Across the inside of a robot's hull, between two 2 mm aluminium walls 176 mm apart that can be reached from outside, eight rubber-sheathed leads must be held side by side, 82 mm above the floor. Measured from the middle, they lie at -72 (5 mm thick), -62 (4), -52 (2.5), -38 (6), -4 (4), 36 (4), 52 (2.5) and 64 (5). Two more leads, 6 and 4 mm thick, pass at 14 and 23, 66 mm above the floor, and then loop up into a turret that turns 150° each way, so their plugs need relief from a pull of a few newtons; 25 a year.

The leads carry plugs, so they can't be threaded through holes. Each gets a keyhole that opens upward, with a neck three quarters of the lead's thickness: it is pushed in and stays. The bar is 8 mm thick and 13 mm high in the middle, which leaves 5 mm under the thickest lead. Its ends are 21 mm high, to take two thread-forming screws each through the hull wall.

The two moving leads need more than a snap fit. They lie in open seats on either side of a 13.5 mm post under the bar and stand 0.5 mm proud, so that a cable tie round the post squeezes both. The post overhangs its stalk, to let the tie pass.

Sintered PA12 forms keyholes and post in one piece without tooling. The necks don't spring: even the narrowest land between two keyholes, 5.5 mm wide and 8 mm thick, would need hundreds of newtons to bend by 1 mm. It is the lead's rubber sheath that gives, by a quarter of its thickness, as it is pushed in.

CAD program (OpenSCAD, mm):

```openscad
/*
Cable comb. Grips the leads that run forward through the hull, and the two that go up the arm.

x = 0 is the hull's middle, y = 0 the middle of the bar's thickness, and the hull's floor lies at z = 22.
Of the anchors, only "comb" is made here; the sizes of turret, arm and sleeve place those of other pieces.
*/

$fn = 96;
eps = 0.01;

SIDES = [1, -1];
PILOT = 2.3;  // for thread-forming screws in PA12
PILOT_DEEP = 12;
TUB_X = 90;
TUB_T = 2;
COMB_Z = 104;
COMB_T = 8;
COMB_SCREWS = [92, 103];
COMB = [  // x and diameter of each lead
    [-72, 5],    // right track
    [-62, 4],    // charger
    [-52, 2.5],  // antenna
    [-38, 6],    // switch
    [-4, 4],     // stop
    [36, 4],     // yaw
    [52, 2.5],   // fan
    [64, 5],     // left track
];
ANCHOR_D = 13.5;
ANCHOR_LONG = 10;
STALK_T = 3;
LEAD_NIP = 0.5;
COMB_ANCHOR = [18, 88];
BRIDGE_X = TUB_X - TUB_T;
SEATS = [  // diameter of each lead in the anchor, and the way that its seat opens
    [6, 180],  // arm
    [4, 0],    // hand
];


// Extrudes an outline in x and z from start to end, toward -y.
module prism(start, end) {
    rotate([90, 0, 0])
        translate([0, 0, start])
            linear_extrude(end - start)
                children();
}


module slot(a, b, wide) {
    hull()
        for (p = [a, b])
            translate(p)
                circle(d = wide);
}


// A keyhole that a cable is pushed into, from above.
module cable_grip(d) {
    circle(d = d);
    slot([0, 0], [0, 10], 0.75 * d);
}


module bar() {
    prism(-COMB_T / 2, COMB_T / 2)
        difference() {
            translate([-BRIDGE_X, 88])
                square([2 * BRIDGE_X, 21]);
            polygon([[70, 87], [62, 96], [-62, 96], [-70, 87]]);
            for (lead = COMB)
                translate([lead[0], COMB_Z])
                    cable_grip(lead[1]);
        }
}


module stalk() {
    prism((COMB_T - ANCHOR_LONG) / 2, COMB_T / 2)
        translate(COMB_ANCHOR)
            polygon([[-STALK_T, 0], [STALK_T, 0], [STALK_T, 4], [8, 9], [-8, 9], [-STALK_T, 4]]);
}


// A post with an open seat for each lead. Its stalk holds its first half, and a cable tie goes round the other.
module anchor() {
    difference() {
        union() {
            stalk();
            prism(COMB_T / 2 - ANCHOR_LONG, COMB_T / 2)
                translate(COMB_ANCHOR)
                    circle(d = ANCHOR_D);
        }
        prism(COMB_T / 2 - ANCHOR_LONG - eps, COMB_T / 2 + eps)
            translate(COMB_ANCHOR)
                for (seat = SEATS)
                    rotate(seat[1])
                        slot([(ANCHOR_D - seat[0]) / 2 + LEAD_NIP, 0], [ANCHOR_D, 0], seat[0]);
    }
}


difference() {
    union() {
        bar();
        anchor();
    }
    for (s = SIDES, z = COMB_SCREWS)
        translate([s * BRIDGE_X, 0, z])
            rotate([0, -90 * s, 0])
                translate([0, 0, -eps])
                    cylinder(d = PILOT, h = PILOT_DEEP + eps);
}
```
